Please design the innermost of three nested shafts in a robot's forearm, 100 a year. It links a motor's coupling to the wrist and turns at up to 3,170 rpm with 7 N m at peak.

Zero is its rear end. The coupling's clamping hub, bore 12, grips it from 0 to 18 mm. A ball bearing of 12 × 24 × 6 sits at 23 to 29 mm and must hold it endwise; the bearing's inner ring is 15.8 mm outside. From 32 mm on, a tube with a 23 mm bore surrounds it and turns at another speed.

The front end is at 637 mm. There a sleeve with 21 involute spline teeth of module 0.5, pressure angle 25°, is bonded on. The teeth fill the last 14 mm, and the sleeve reaches back 25 mm from the end. The next bearing stands about 30 mm further on. Between the two bearings there is no support, so whirling is the thing to watch.

Whirling decides the thickness. The bearings are about 640 mm apart. A 19 mm steel bar pinned at that span whirls at about 5,600 rpm, 1.8 times the top speed, and still has 2 mm of air all round in the 23 mm bore. A thicker bar would give up that air.

I take drawn C45 bar and turn only its ends. At the rear a ground 12 mm seat serves both the coupling and the bearing. A 15 mm shoulder in front of the bearing bears on the 15.8 mm inner ring and nothing else, and the bar steps up to 19 mm once it is inside the tube.

The front teeth are hobbed at 11.5 mm over the tips. An 11 mm neck behind them lets the hob run out. The neck is 9.1 mm thick and the weakest section: 16 × 7,000/(π × 9.1³) = 47 MPa of shear, which C45 carries without hardening.

The part in CadQuery (millimetres):

```python
"""Inner shaft, along z. Its rear end, the brief's zero, lies at z = -243, and its front end at z = 394."""

import math
import cadquery as cq

SHAFT_FIT = 0.01  # k5: seats stand this much over size
LEAD_IN = 0.5


def polar(r, angle):
    return r * math.cos(math.radians(angle)), r * math.sin(math.radians(angle))


BEARING_WIDTH = 6  # 6901

ARM_FRONT = 400
ARM_BACK = -213
INNER_D = 12
A5_BELT_X = ARM_BACK + 2
INNER_STOCK = 19
TAIL_BEARING = A5_BELT_X - 9
INNER_BACK = -243
INNER_END = ARM_FRONT - 6
SPLINE_MODULE, SPLINE_ANGLE, SPLINE_PLAY = 0.5, 25, 0.04  # involute, centred on the flanks
LONG_NECK = 11  # behind the teeth of a long shaft
SPLINE_TEETH, SPLINE_LENGTH, SPLINE_SLEEVE = 21, 14, 20


def diameter(modules):
    return SPLINE_MODULE * (SPLINE_TEETH + 2 * modules)


def section(heights=(-1.25, 0, 1.1), play=SPLINE_PLAY):
    """Of a shaft. The involutes are in facets"""
    angle, flank = math.radians(SPLINE_ANGLE), []
    for d in map(diameter, heights):
        pressure = math.acos(min(1, diameter(0) * math.cos(angle) / d))
        half = (math.pi * SPLINE_MODULE / 2 - play) / diameter(0) + math.tan(angle) - angle - math.tan(pressure) + pressure
        flank.append((d / 2, math.degrees(half)))
    return [polar(r, 360 * k / SPLINE_TEETH + side * half) for k in range(SPLINE_TEETH) for side in (-1, 1) for r, half in flank[::-side]]


INNER_LAND = 15
tip, neck = diameter(1), diameter(-1.4)
start = INNER_END - SPLINE_LENGTH
shoulder = start - LONG_NECK  # the hob runs out in the neck

# (diameter, z)
INNER_SHAFT = [
    (0, INNER_BACK),
    (INNER_D - 1, INNER_BACK),
    (INNER_D + SHAFT_FIT, INNER_BACK + LEAD_IN),
    (INNER_D + SHAFT_FIT, TAIL_BEARING + BEARING_WIDTH),
    (INNER_LAND, TAIL_BEARING + BEARING_WIDTH),
    (INNER_LAND, A5_BELT_X + 2),
    (INNER_STOCK, A5_BELT_X + 2),
    (INNER_STOCK, shoulder),
    (neck, shoulder),
    (neck, start),
    (tip, start),
    (tip, INNER_END - 1.5),
    (neck, INNER_END),
    (0, INNER_END),
]

shaft = (
    cq.Workplane("XZ")
    .polyline([(d / 2, z) for d, z in INNER_SHAFT])
    .close()
    .revolve(360, (0, 0, 0), (0, 1, 0))
)

# The gaps between the spline teeth
gaps = (
    cq.Workplane("XY", origin=(0, 0, start))
    .circle(SPLINE_SLEEVE / 2)
    .polyline(section())
    .close()
    .extrude(SPLINE_LENGTH)
)

result = shaft.cut(gaps)
```
